Low in each wall of an air shower, a washable prefilter stands behind a grille. Cleaners take both out with gloves on. I want one small piece, used left and right near the top, that centres the prefilter and the grille and holds the grille up while its screws are undone.

Datum is the wall's face and the grille's middle. The prefilter's side edges are at ±380 mm and its upper edge at +245, and its frame reaches 19 from the wall. The grille is a pan: its side walls have their inner faces at ±418.5, its upper wall has its underside at +281, and its front has its back at 29. Its rim stops 1 short of the wall. Upright ribs behind its front reach back to 19 from the wall; the outermost cover 360.5 to 384.5 on each side, up to +245. Both should go on with about 1 mm of play a side.

The grille weighs some 7 kg. Hung on one side only, that is 7 x 9.81 = 69 N. Dusty air flows past, and the place is wiped with detergent or alcohol. For 300 booths with two grilles each, make 1200 a year.

The piece needs two upright guiding faces, one toward the prefilter and one toward the grille, and an end for the grille to hang on. A short channel with its back on the wall has all three. It is laser cut from 1.5 mm stainless 304, bent twice to an inside radius of 1.5, tumbled because gloves brush past it, and passivated after welding.

Between prefilter and grille there is 418.5 - 380 = 38.5. The channel is 36.5 wide, which gives each of them 1 of play.

Its legs stand 17 from the wall. They guide the prefilter's frame over most of its depth, and stay 12 behind the grille's front and 2 behind its outermost ribs. The grille's upper wall starts 1 from the wall, so it sits on the legs' ends over 16 and can't easily slip off. Its 69 N run straight down the legs into the weld.

The channel is 100 long, and its upper end lies at +281, right under the grille's upper wall. Its lower end is at +181, so it stands beside the prefilter over 64.

The model, in FreeCAD:

```python
"""Grille rest. The origin is the middle of its back, on the wall's face, 399.25 beside the grille's middle and 231 above it.
y points up, and z away from the wall."""

import FreeCAD as App
import Part
from FreeCAD import Vector

T = 1.5  # sheet and inside bend radius
PANEL_W = 840
PREFILTER = (760, 490, 15)
POCKET_PLAY = 1
REST_L, REST_H = 100, 17  # two channels centre prefilter and grille, and the grille hangs on their upper ends
REST_X = (PREFILTER[0] / 2 + POCKET_PLAY, PANEL_W / 2 - T - POCKET_PLAY)


def length(span):
    return span[1] - span[0]


def rounded_block(width, depth, height, z, r):
    """A block centred in x and y, with its base at z and its two lower edges along y rounded."""
    block = Part.makeBox(width, depth, height, Vector(-width / 2, -depth / 2, z))
    edges = [e for e in block.Edges
             if abs(e.CenterOfMass.z - z) < 0.01 and abs(e.CenterOfMass.x) > width / 4]
    return block.makeFillet(r, edges)


def channel(width, height, depth, t=T, r=T):
    """A U channel along y with its back on z = 0."""
    outside = rounded_block(width, depth, height, 0, r + t)
    inside = rounded_block(width - 2 * t, depth + 2, height, t, r)  # runs out at the top and both ends
    return outside.cut(inside)


result = channel(length(REST_X), REST_H, REST_L)
Part.show(result)
```
